- Carries the middle of a router table, where four vacuum plates meet.
- Datum: centre of the bearer's top; x across the machine, y along it.
- Above: the plates' joint runs along y = 0. Their M6 screws come down at x = ±30 and ±680, in two rows at y = ±40.
- Below: two bed beams, inner faces 1220 mm apart and outer faces 1580 apart. Their tops lie 120 mm under the plates.
- Ends: closing strips stand against the bearer at x = ±700.
- Load: a spindle pressed down by its air cylinder, 1.42 kN with its own weight, anywhere on the table. The plates should not sink by more than 0.1 mm.
- One per machine, 150 a year.

Two rows of screws 80 mm apart must land on one flat face. A 120 mm tube with 12 mm corners is flat for 96 mm, so each 6 mm hole ends 5 mm inside the flat. The 120 mm height fills the space between beams and plates without packers.

I take S235 box tube, 120 x 120 x 6, sawn to 1400 so that it laps 90 mm over each beam and meets the closing strips. At mid-span the load bends it by 1420 x 1220³ / (48 x 210,000 x 5.6 x 10⁶) = 0.046 mm, under half of what is allowed.

The eight holes go through the top wall, where 6 mm gives M6 six turns. They are drilled and tapped after the bearer is welded to the bed, so the pattern stays true.

CAD program (FreeCAD, mm):

```python
"""Middle bearer. The origin is the tube's centre, 60 mm below the datum; z points up."""

import FreeCAD as App
import Part
from FreeCAD import Vector

UP = Vector(0, 0, 1)
SIDES = (-1, 1)


def pm(size, middle=0):
    return (middle - size, middle + size)


def grid(xs, ys, zs):
    xs, ys, zs = (v if isinstance(v, (list, tuple)) else [v] for v in (xs, ys, zs))
    return [Vector(x, y, z) for x in xs for y in ys for z in zs]


TABLE_W = 1440
TABLE_L = 2800
TILE = (TABLE_W / 2, TABLE_L / 2, 30)
TILE_XS = pm(TILE[0] / 2)
TILE_SCREW_XS, TILE_SCREW_YS = (-320, 330), (-660, -220, 220, 660)  # from a plate's centre; the screws at 330, which land at x = ±30, pass through the plate's vacuum area and go in with thread sealant
MIDDLE_BEARER = (120, 120, 6, 12)
BEARER_L = 1400


def holes(shape, points, way, d, depth):
    """Holes from the face that looks toward way."""
    return shape.cut([Part.makeCylinder(d / 2, depth, p, -way) for p in points])


def rounded_bar(w, h, r, length):
    bar = Part.makeBox(length, w, h, Vector(-length / 2, -w / 2, -h / 2))
    long_edges = [e for e in bar.Edges if abs(e.BoundBox.XLength - length) < 0.01]
    return bar.makeFillet(r, long_edges)


def box_tube(section, length):
    w, h, wall, r = section
    outside = rounded_bar(w, h, r, length)
    inside = rounded_bar(w - 2 * wall, h - 2 * wall, r - wall, length)
    return outside.cut(inside)


section = MIDDLE_BEARER
rows = pm(TILE[1] / 2 - TILE_SCREW_YS[-1])

tube = box_tube(section, BEARER_L)
tube = holes(tube, grid([side * (TILE_XS[0] + x) for side in SIDES for x in TILE_SCREW_XS], rows, section[1] / 2), UP, 6, section[2])

result = tube
Part.show(result)
```
